- Carries the front bearing and oil seal of a motor shaft, between a robot joint's gear and its motor.
- Datum: the housing's shoulder, which has an 85.1 mm bore. "Front" is toward the gear.
- Housing seat: 109.6 mm bore, from the datum to 3.5 mm in front.
- Gear: its fixed brim bears 4 mm in front, sealed by a 92 × 1.5 O-ring. Twelve M4 screws on a 102 mm circle pass through into the housing. The gear leaves a 61.6 mm opening.
- Bearing: 30 × 42 × 7, from the datum to 7 mm in front. It is glued into its bore, whose position tolerance to the housing seat's axis is 0.012 mm.
- Seal: 35 × 45 × 4, from 8.5 to 12.5 mm in front.
- Behind: motor coils start at 1 mm, outside a 54 mm circle; the rotor's wide part starts at 6 mm.
- Shaft thrust: up to 440 N either way.
- 3,000 a year.

The gear's cam rides on this shaft, so the bearing seat must be true to the housing. The flange is turned in 6061-T6, and its 109.62 mm rim is pressed into the housing's seat with 0.02 mm of grip, which leaves no play.

The plate is 4 mm thick, clamped by the gear's own screws through twelve 4.5 mm holes. A groove 1.15 mm deep in its front takes the O-ring.

Thrust goes both ways. Forward, the bearing meets a shoulder 1.5 mm thick, which also parts it from the seal. Backward, a snap ring holds it, in a groove 44.5 mm across and 1.85 mm wide. The groove needs a collar 4.5 mm long behind the plate. At 48 mm across, that collar stays 3 mm inside the coils and ends 1.5 mm before the rotor. Its wall is 3 mm, and 1.75 mm at the groove.

A nose 54 mm across holds the seal and passes through the gear's opening.

The model, in build123d:

```python
"""Large front flange. The datum, the housing's shoulder, is at z = -29, and front is toward -z."""

import math
from build123d import *

CLEARANCE = {2: 2.4, 2.5: 2.9, 3: 3.4, 4: 4.5, 8: 9}
SEAT_PLAY = 0.01
FLANGE_GRIP = 0.01
FLANGE_STEP = 0.2  # the front flange passes the gear's register freely, and is pressed into a seat of its own
RING_GROOVE = {1: (1.3, 0.78), 1.5: (2, 1.15)}  # width and depth for an O-ring's cord, which is squeezed by 22% (1 mm) or 23% (1.5 mm) and fills 77%
LEAD = 0.4  # lead-in chamfer
RETAINER_PLAY = 0.15


class LARGE:
    """Base, shoulder and elbow."""
    name = "Large"
    # Rated: the motor's 1.6 N m through the gear at 75%. The gear allows a mean of 140 N m; its nominal life is stated at 87.
    rated, peak, speed = 120, 207, 150
    # skin
    r, barrel_r, blend = 58, 59, 5
    front, seam, port, rim, top = -61, -71, 69.5, 45, 81
    arch_top, arch_foot, arch_half = -26, -62, 55.5
    cap_wall, crown, bead_r, bead, facet = 3, 7, 60.3, 8, 0
    post_r, post, post_angles = 45, 50, (45, 135, 225, 315)
    # coupling
    m, recess, recess_r, bolt_r, bolt, twist, keyhole, disc_rim = 4, 6, 55.5, 50, 16, 9, 8.6, 8.5
    hub_ring, mid_ring, boss_r, pocket_draft, locator, locator_length = 17, 40, 3.5, 1, 2.5, 6
    face, floor = seam - recess, port - recess
    # strain wave gear, size 25
    gear_r, gear_screw_r, gear_angles, gear_screw = 55, 51, range(15, 360, 30), 35
    spline_r, spline_screw_r, spline_screws, spline_screw = 42.5, 38.5, 16, 25
    spline, race, brim, gear_back, web = -67, -57, -36, -33, -29
    race_r, cup_r = 44.5, 31.3
    cord, spline_ring, brim_ring = 1.5, 65, 92  # O-rings: cord and bores
    cam_back, cam_m, cam_screw, cam_screw_r, cam_screws, cam_r = -55, 3, 12, 17.5, 6, 22.6
    # motor and shaft
    stator_r, gap_r, stack, coil, slots = 42.5, 26, (-22, 8), 6, 18
    pilot_r, shaft_flange_r, shaft_flange, shaft_bore = 13, 21, 8, 19
    seal, front_bearing, rear_bearing = (35, 45, 4), (30, 42, 7), (25, 37, 7)
    tube_seal, tail_bearing, tail_flange = (15, 21, 3), (15, 21, 4), 23
    nose_r, wall = 27, 3
    bearing_hub_r, bearing_hub = 24, 4.5
    retainer, retainer_groove = (3.3, 1.7), (44.5, 1.85)  # the ring's wall and thickness; DIN 472 groove for a 42 bore
    carrier_r, carrier_front, seat, deck, flat = 54.5, 15, 18, 25, 45.5
    # brake, encoders and board
    brake_hub_r, set_screw, neck, star_root, star_r, pin_r = 18, 10, 30, 20, 31.5, 33.5
    nut_thread, nut_r = 28, 24
    disc, disc_free, disc_fitted, discs, shim = (46.5, 30.5, 0.6), 1.5, 0.8, 3, 0.5
    code_r, spacer_r, lead_r, board_r = 25, 46, 34.5, 52
    spacer_angles, lead_angle, service_angle = (32, 165, 243, 328), 185, 149
    # wire tube
    tube, hub_r, hub_flange, hub_m, hub_screw, hub_screw_r = tail_bearing[0], 21, 2.2, 3, 6, 16


def polar(r, angle):
    return r * math.cos(math.radians(angle)), r * math.sin(math.radians(angle))


def circle_of(r, angles):
    """Points on a circle: at the given angles, or so many evenly spaced."""
    if isinstance(angles, int):
        angles = [360 * (k + 0.5) / angles for k in range(angles)]
    return [polar(r, a) for a in angles]


def section(*corners):
    """Half section of a turned piece: corners (r, z), or (r, z, chamfer)."""
    points = []
    for before, (r, z, *cut), after in zip(corners[-1:] + corners[:-1], corners, corners[1:] + corners[:1]):
        here = Vector(r, z)
        points += [here + (Vector(*other[:2]) - here).normalized() * cut[0] for other in (before, after)] if cut else [here]
    with BuildSketch(Plane.XZ) as sketch:
        with BuildLine():
            Polyline(*points, close=True)
        make_face()
    return sketch.sketch


def ring_section(inner, outer, low, high):
    return section((inner, low), (outer, low), (outer, high), (inner, high))


def groove_radii(s, bore):
    """An O-ring in a face lies against the outer wall of its groove."""
    outer = bore / 2 + s.cord
    return outer - RING_GROOVE[s.cord][0], outer


def groove_depth(s):
    return RING_GROOVE[s.cord][1]


def ring_groove(s, bore, face, inward):
    return ring_section(*groove_radii(s, bore), *sorted((face, face + inward * groove_depth(s))))


def flange_seat(s):
    """The inner end of the gear's bore: radius, from."""
    return s.gear_r - FLANGE_STEP, s.gear_back + 0.5


def seal_seat(s):
    return s.web - s.front_bearing[2] - 1.5


def retainer_groove_ends(s):
    far = s.web + RETAINER_PLAY + s.retainer[1]
    return far - s.retainer_groove[1], far


s = LARGE

bearing_r, shoulder, nose = s.front_bearing[1] / 2 + SEAT_PLAY, s.web - s.front_bearing[2], seal_seat(s) - s.seal[2]
rim, mouth = flange_seat(s)[0] + FLANGE_GRIP, s.web + s.bearing_hub
with BuildPart() as flange:
    revolve(section((s.seal[1] / 2, nose, LEAD), (s.nose_r, nose, LEAD), (s.nose_r, s.gear_back), (rim, s.gear_back, 0.3),
                    (rim, s.web, LEAD), (s.bearing_hub_r, s.web), (s.bearing_hub_r, mouth, 0.3), (bearing_r, mouth, LEAD), (bearing_r, shoulder),
                    (bearing_r - 1.3, shoulder), (bearing_r - 1.3, seal_seat(s)), (s.seal[1] / 2, seal_seat(s))), Axis.Z)
    revolve(ring_section(0, s.retainer_groove[0] / 2, *retainer_groove_ends(s)), Axis.Z, mode=Mode.SUBTRACT)
    revolve(ring_groove(s, s.brim_ring, s.gear_back, 1), Axis.Z, mode=Mode.SUBTRACT)
    with Locations([(x, y, s.web) for x, y in circle_of(s.gear_screw_r, s.gear_angles)]):
        Hole(CLEARANCE[s.m] / 2)

result = flange.part
```
